I need the middle shaft of a two-stage helical gearbox, 160 a year. It takes torque from the large gear of the first stage and drives the output gear.

Stations run along the axis from the case joint. Two bearings, 15 x 35 x 11, sit from -29 to -18 and from 24 to 35. The first-stage gear has a 19 mm bore with a keyway for a 6 x 6 x 10 key, and sits from -15 to -3; a loose spacer fills the gap to the bearing. The output gear has 85 teeth of module 1.5 with a 15 degree right-hand helix, runs from 0 to 20, and its axis is 79.2 away. The ratio between the two is 5 to 1.

Peak torque on this shaft is 30 N m, in both directions. It runs partly in oil at up to 1,450 rpm.

A ratio of 5 to 1 against 85 teeth gives 17 teeth, with a root diameter of 22.6 mm. A separate pinion on a 15 mm shaft would have only about 1.5 mm left over its keyway, so the teeth are cut in the shaft itself.

It is turned from 16MnCr5, hobbed and carburised for hard flanks over a tough core. The journals and the gear seat are ground afterwards. The teeth run from -3 to 22, wider than the mating gear, so small end shifts don't shorten the contact.

The end of the teeth is the shoulder for the first-stage gear. Its seat is 19.03 across, a press fit in the 19 bore, with the key as well. Counting the seat as only 15.5 mm across at the key, 30 N m gives 41 MPa of shear.

The part in build123d (millimetres):

```python
"""Lay shaft."""

from math import acos, atan2, cos, degrees, pi, radians, sin, tan
from build123d import *

def polar(r, angle, about=(0, 0)):
    return (about[0] + r * cos(radians(angle)), about[1] + r * sin(radians(angle)))


SIDES = (-1, 1)
K6 = 0.01
TIGHT = 0.03
LEAD_IN = 0.5
HELIX, BACKLASH = 15, 0.1  # off each gear's teeth, which are hardened after hobbing and not ground
LAY_TEETH = (1.5, 17, -HELIX, -3, 22)


def pitch_d(teeth):
    return teeth[0] * teeth[1] / cos(radians(HELIX))


LAY_BORE = 19
LAY_STEPS = [(15 + K6, -29, -18), (LAY_BORE + TIGHT, -18, -2), (20, -2, 24), (15 + K6, 24, 35)]
LAY_KEY = (6, 6, 10, 6, -9.5)
CUT = Mode.SUBTRACT


def level(z):
    return Plane.XY.offset(z)


def turned(profile, mode=Mode.ADD):
    """Revolves a closed profile of (diameter, z) about Z."""
    revolve(Face(Wire.make_polygon([(d / 2, 0, z) for d, z in profile])), Axis.Z, mode=mode)


def stepped(steps, inside=False):
    """The profile of a stepped shaft or bore, with a lead-in on every edge that stands out."""
    way, points = -1 if inside else 1, []
    for k, (d, z0, z1) in enumerate(steps):
        before = way * (d - steps[k - 1][0]) if k else 9
        after = way * (d - steps[k + 1][0]) if k + 1 < len(steps) else 9
        first, last = (LEAD_IN if rise > 3.5 else 0.3 if rise > 1.5 else 0 for rise in (before, after))
        points += [(d - 2 * way * first, z0), (d, z0 + first)] if first else [(d, z0)]
        points += [(d, z1 - last), (d - 2 * way * last, z1)] if last else [(d, z1)]
    return points


def shaft(steps):
    turned([(0, steps[0][1]), *stepped(steps), (0, steps[-1][2])])


def keyseat(key):
    w, h, length, floor, middle = key
    with BuildSketch(Plane.YZ.offset(floor)) as seat:
        with Locations((0, middle)):
            SlotOverall(length, w, rotation=90)
    extrude(seat.sketch, h, mode=CUT)


def helical(teeth, hole):
    """An involute helical rim, 20 degrees, with a tooth on +x at its first face."""
    module, count, helix, z0, z1 = teeth
    r, pressure = pitch_d(teeth) / 2, atan2(tan(radians(20)), cos(radians(helix)))
    base, root, tip = r * cos(pressure), r - 1.25 * module, r + module

    def half(at):
        roll = acos(min(base / at, 1))
        return degrees(pi / 2 / count - BACKLASH / 2 / r + tan(pressure) - pressure - tan(roll) + roll)

    start, edges = max(base, root), []
    radii = (start, start + 0.4 * (tip - start), tip)
    for k in range(count):
        a, b = 360 * k / count, 360 * (k + 1) / count
        edges += [Edge.make_three_point_arc(*(polar(q, a + s * half(q)) for q in radii)) for s in SIDES]
        edges += [Edge.make_line(polar(tip, a - half(tip)), polar(tip, a + half(tip))), Edge.make_line(polar(root, a + half(start)), polar(root, b - half(start)))]
        if root < base:
            edges += [Edge.make_line(polar(root, a + s * half(base)), polar(base, a + s * half(base))) for s in SIDES]
    rim = Solid.extrude_linear_with_rotation(Pos(Z=z0) * Face(Wire(edges)), (0, 0, z0), (0, 0, z1 - z0), twist(teeth, z1))
    return rim - Solid.make_cylinder(hole / 2, z1 - z0 + 2, level(z0 - 1))


def twist(teeth, z):
    return degrees((z - teeth[3]) * tan(radians(teeth[2])) / (pitch_d(teeth) / 2))


with BuildPart() as lay:
    shaft(LAY_STEPS)
    keyseat(LAY_KEY)
    add(helical(LAY_TEETH, 10))

result = lay.part
```
